In the live pole of a mains inlet, a leaf spring clamps a 10 mm² wire onto this conductor, which carries 36 A into the cabinet and also takes the thrust of the spring's heel, so that the clamping force does not rest on plastic. The pole's chamber is 9.8 mm wide, filled only from -x, where a lid closes it at x -5.1, and runs from z 1.5 to 20.3 (x from the pole's centre line, y inward from the panel's outer face, z away from the plane between the poles). The spring's tip lands at y -4, z 3 and its heel lies against z 18.7 up to y -2.4; a pusher's two skids slide on the conductor's floor as far as y -1.6, and a 10 mm² lug sits on an M4 stud at y 12; yearly need 2,000.

The bar is 1.5 mm copper, laser-cut, folded and tinned. Its floor is 9.6 mm wide, so 36 A / 14.4 mm² gives 2.5 A/mm². Beside the 4 mm stud hole 8.4 mm² remain, which gives 4.3 A/mm² over a short length.

The spring presses the wire down and its own heel up. The bar therefore folds up into a cage whose roof lies over the heel at z 18.7, and both forces close within the copper. The cage's wall stands on the -x side: floor and roof enter the chamber with their free edges first and pass over the spring.

The wall cannot fold up directly below the roof, because the bend's 1.2 mm radius would lie in the way of the pusher's skids. Its foot starts at y -1.5, just beyond their travel. Higher up the wall widens back to y -6.2, and a 4 mm strip of it carries the roof. The roof's top stays 0.1 mm under the chamber's ceiling.

CAD program (build123d, mm):

```python
"""Live inlet bar."""

from build123d import *

REAR = (0, -1, 0)
SHEET = 1
BEND_R = 1
INLET_H = 43.5
INLET_FRONT_Y = -21
INLET_ROOM = [(INLET_FRONT_Y, 1.5), (3.5, 1.5), (3.5, 10.4), (0.3, 10.4), (-2, 12.8), (-2, 13.4), (-7.6, 13.4), (-7.6, 17.2),
              (-2, 17.2), (-2, 20.3), (INLET_FRONT_Y, 20.3)]
INLET_BAR_X, INLET_BAR_T, INLET_BAR_END, INLET_STUD_Y = (-4.6, 5), 1.5, 17, 12
INLET_BAR_Z = (INLET_ROOM[0][1], INLET_ROOM[0][1] + INLET_BAR_T)
CAGE_Y, CAGE_ROOF, CAGE_R = (-6.2, -2.2), 18.7, 1.2
FENCE_X, FENCE_Y, FENCE_Z = INLET_BAR_X[1] - INLET_BAR_T, (-1.5, 3.3), (5.5, 10.2)


def facing(y):
    """A sketch plane at y with x across and z up; it extrudes toward the rear."""
    return Plane.XZ.offset(-y)


def block(xs, ys, zs, mode=Mode.ADD):
    with Locations(tuple(min(pair) for pair in (xs, ys, zs))):
        Box(*(abs(b - a) for a, b in (xs, ys, zs)), align=Align.MIN, mode=mode)


def pocket(xs, ys, zs):
    block(xs, ys, zs, Mode.SUBTRACT)


def patch(xs, ys, mode=Mode.ADD):
    with Locations((min(xs), min(ys))):
        Rectangle(abs(xs[1] - xs[0]), abs(ys[1] - ys[0]), align=Align.MIN, mode=mode)


def holes(points, d):
    with Locations(*points):
        Circle(d / 2, mode=Mode.SUBTRACT)


def folded(points, t=SHEET, r=BEND_R):
    """The section of sheet whose middle runs through points, with bends of inside radius r."""
    with BuildSketch() as section:
        with BuildLine():
            FilletPolyline(*points, radius=r + t / 2)
        trace(line_width=t)
    return section.sketch


def make_inlet_bar():
    """Folded up into a cage whose roof takes the spring's heel, so that the contact force stays in metal."""
    t, (edge, outside), root = INLET_BAR_T, INLET_BAR_X, FENCE_X - CAGE_R
    sole, wall, roof = INLET_BAR_Z[0] + t / 2, outside - t / 2, CAGE_ROOF + t / 2
    with BuildPart() as bar:
        extrude(facing(FENCE_Y[1]) * folded([(0, sole), (wall, sole), (wall, roof), (edge, roof)], t, CAGE_R), FENCE_Y[1] - CAGE_Y[0], REAR)
        pocket(INLET_BAR_X, (CAGE_Y[1], FENCE_Y[1]), (FENCE_Z[1], INLET_H))
        pocket(INLET_BAR_X, (CAGE_Y[0], FENCE_Y[0]), (0, FENCE_Z[0]))  # the floor stays flat where the pusher's skid runs
        with BuildSketch(Plane.XY.offset(INLET_BAR_Z[0])):
            patch(INLET_BAR_X, (INLET_FRONT_Y, INLET_BAR_END))
            patch((root, outside), (FENCE_Y[0] - t, FENCE_Y[1] + t), Mode.SUBTRACT)
            holes([(0, INLET_STUD_Y)], 4)
        extrude(amount=t)
    return bar.part


other_hand = make_inlet_bar()
with BuildPart() as bar:
    mirror(other_hand, about=Plane.YZ)

result = bar.part
```
